- Wet bearing on which a thruster's propeller turns, and the core that joins propeller and magnet ring.
- Datum: the thrust land on the fixed can, positive toward the pin's tip.
- The titanium pin is 11.85 mm across and 30 mm long. A second land, on the retainer, closes it at 30. Both lands are 16 mm across. Behind its land the can is 30.2 mm across, from −26 to −1, and the part must run clear of it.
- A magnet ring, 32 × 37 mm and 20 long, must run true to the pin from −26 to −6. Next to it, from −36 to −26, sits a bearing ring of the same diameters.
- The printed propeller hub around it leaves 42.5 mm up to 4 mm past the datum, then 23.5 mm.
- 80 N thrust at 2,000 rpm, 150 N at peak; torque up to 2.3 N m.
- Silty sea water is the only lubricant. Six a year.

Water has to lubricate this bearing, so I turn it from phenolic laminate, which runs wet against titanium and doesn't corrode. It swells a little, so the 12 mm bore has 0.15 mm of play on the pin and each end 0.25 mm to its land.

The magnet ring runs close round the can, and a printed hub wouldn't hold it true. One turned piece does: a neck of 23 mm on the pin, and behind it a cup of 42 mm outside, bored 37.05 mm for the magnet and the bearing ring. Both are bonded in, and the hub is bonded over the outside.

Three grooves run along the bore, cut by 3.5 mm holes on a 14.5 mm circle, and flush out silt. They leave about 70 mm² of each thrust face, so 80 N presses with 1.1 MPa and the 150 N peak with 2.1 MPa.

CAD program (FreeCAD, mm):

```python
"""Propeller bush. The datum, the can's thrust land, lies at z = 46, and +z points to the pin's tip."""

import math

import FreeCAD as App
import Part
from FreeCAD import Vector

GLUE = 0.05
CAN_END = 45
MAGNET_Z = (20, 40)
OUTER_MAGNET = (32, 37)
PIN_D = 12
PIN_END = 76
END_PLAY = 0.25
TAIL_Z = 10
LAND_H = 1
FLUSH = (14.5, 3.5)
FLUSH_GROOVES = 3
BUSH_D = 23
CUP_D = 42
CUP_END = 50
LAND_Z = CAN_END + LAND_H
R_CUP, R_MAGNET = OUTER_MAGNET[0] / 2 + 0.5, (OUTER_MAGNET[1] + GLUE) / 2  # the turned bush holds magnet ring and tail bush true to the pin, which the printed hub couldn't
BUSH = [(PIN_D / 2, LAND_Z + END_PLAY), (R_CUP, LAND_Z + END_PLAY), (R_CUP, MAGNET_Z[1]), (R_MAGNET, MAGNET_Z[1]), (R_MAGNET, TAIL_Z, -0.5), (CUP_D / 2, TAIL_Z),
        (CUP_D / 2, CUP_END, -0.5), (BUSH_D / 2, CUP_END), (BUSH_D / 2, PIN_END - END_PLAY, -0.5), (PIN_D / 2, PIN_END - END_PLAY)]
UP = Vector(0, 0, 1)


def outline(corners):
    """A polygon in the XZ plane with chamfered corners, whose sizes are negative."""
    points = [Vector(c[0], 0, c[1]) for c in corners]
    path = []
    for k, corner in enumerate(corners):
        point = points[k]
        if len(corner) == 3:
            for neighbour in (points[k - 1], points[(k + 1) % len(points)]):
                way = (neighbour - point).normalize()
                path.append(point + way * -corner[2])
        else:
            path.append(point)
    return Part.Face(Part.makePolygon(path + path[:1]))


def section_of(corners):
    """The half section (r, z) of a turned piece."""
    return outline(corners)


def circle_of(pcd, count, start=0):
    return [(pcd / 2 * math.cos(math.radians(start + 360 * k / count)), pcd / 2 * math.sin(math.radians(start + 360 * k / count))) for k in range(count)]


def flushed(corners, pcd, d):
    """A bush with grooves along its bore, through which the water carries the silt away."""
    bush = section_of(corners).revolve(Vector(0, 0, 0), UP, 360)
    grooves = [Part.makeCylinder(d / 2, PIN_END - TAIL_Z, Vector(x, y, TAIL_Z), UP) for x, y in circle_of(pcd, FLUSH_GROOVES)]
    return bush.cut(grooves).removeSplitter()


result = flushed(BUSH, *FLUSH)
Part.show(result)
```
